This panel is the face of a half-width, 2U rack generator and covers its 216 x 88 front. Positions are from the middle of that face, in mm.

Behind it lies a flat sheet frame. Four M4 screws pass through the frame into the case at (±102.5, ±36), and their heads must not stand proud. A breaker's nose, 46.7 x 38.7 with 2 mm corners, is centred at (-71.5, 0) and reaches 8 in front of the frame. Two screw heads, 5.6 across and 2.4 high, sit on the frame at (-71.5, ±26.2).

The panel also retains a 1.5 thick grille, 134 x 72 with 14 mm corners, centred at (34.5, 0). Foam strips hold it 2.5 off the frame and push it forwards. Its holes fill a round-ended field of 123 x 61, which must stay open to the air. The panel carries no rack load. We need 800 a year, for indoor use.

The panel has to sink screw heads and hold a grille from behind, which thin sheet can't do. I mill it from 6061 plate; 800 a year doesn't call for a die.

At 7.5 mm thick it leaves the breaker's nose 0.5 proud. The M4 cap heads, 4 high, drop into counterbores 4.5 deep, with 3 mm of metal under them.

The air opening is a 128 x 64 slot, just larger than the grille's field, with a 3 mm round on its front edge. Behind it a seat 4 mm deep takes the grille and its foam, with 0.3 play all round, and leaves a 3.5 mm lip to push against. The seat's corners have a 14.3 radius; square ones would break into the right-hand screw holes.

The breaker window is 47.5 x 39.5, which gives the nose 0.4 a side. Two pockets, 7.5 across and 3 deep, clear the screw heads on the frame.

The part in CadQuery (millimetres):

```python
"""Front panel."""

import cadquery as cq

WIDTH = 216
HEIGHT = 88
CLEAR = {2.5: 2.9, 3: 3.4, 4: 4.5, 5: 5.5}
PANEL_T, PANEL_CHAMFER = 7.5, 0.5
CORNERS = [(x, v) for x in (-102.5, 102.5) for v in (-36, 36)]
CORNER_BORE, CORNER_DEPTH = 7.5, 4.5
OVAL_X, OVAL, OVAL_ROUND = 34.5, (128, 64), 3
GRILLE_Y, GRILLE, GRILLE_R, GRILLE_PLAY = 3.5, (134, 72), 14, 0.3
BREAKER_X, BREAKER_WINDOW, WINDOW_R = -71.5, (47.5, 39.5), 2
BREAKER_SCREWS = [(0, -26.2), (0, 26.2)]
HEAD_RELIEF = (7.5, 3)


def rounded_block(length, width, radius, x, z):
    """A block with rounded corners, PANEL_T deep, with its top at z."""
    return (
        cq.Workplane("XY", origin=(x, 0, z))
        .rect(length, width)
        .extrude(-PANEL_T)
        .edges("|Z")
        .fillet(radius)
    )


panel = (
    cq.Workplane("XY")
    .rect(WIDTH, HEIGHT)
    .extrude(-PANEL_T)
    .faces(">Z")
    .edges()
    .chamfer(PANEL_CHAMFER)
)

oval = cq.Workplane("XY", origin=(OVAL_X, 0, 0)).slot2D(*OVAL).extrude(-PANEL_T)
oval_rim = cq.selectors.BoxSelector(
    (OVAL_X - OVAL[0] / 2 - 1, -OVAL[1] / 2 - 1, -0.1),
    (OVAL_X + OVAL[0] / 2 + 1, OVAL[1] / 2 + 1, 0.1),
)
panel = panel.cut(oval).edges(oval_rim).fillet(OVAL_ROUND)

# seat of the grille
seat_length, seat_width = [s + 2 * GRILLE_PLAY for s in GRILLE]
panel = panel.cut(
    rounded_block(seat_length, seat_width, GRILLE_R + GRILLE_PLAY, OVAL_X, -GRILLE_Y)
)

panel = panel.cut(rounded_block(*BREAKER_WINDOW, WINDOW_R, BREAKER_X, 0))
panel = panel.cut(
    cq.Workplane("XY", origin=(BREAKER_X, 0, -PANEL_T))
    .pushPoints(BREAKER_SCREWS)
    .circle(HEAD_RELIEF[0] / 2)
    .extrude(HEAD_RELIEF[1])
)

result = (
    panel.faces(">Z")
    .workplane(origin=(0, 0, 0))
    .pushPoints(CORNERS)
    .cboreHole(CLEAR[4], CORNER_BORE, CORNER_DEPTH)
)
```
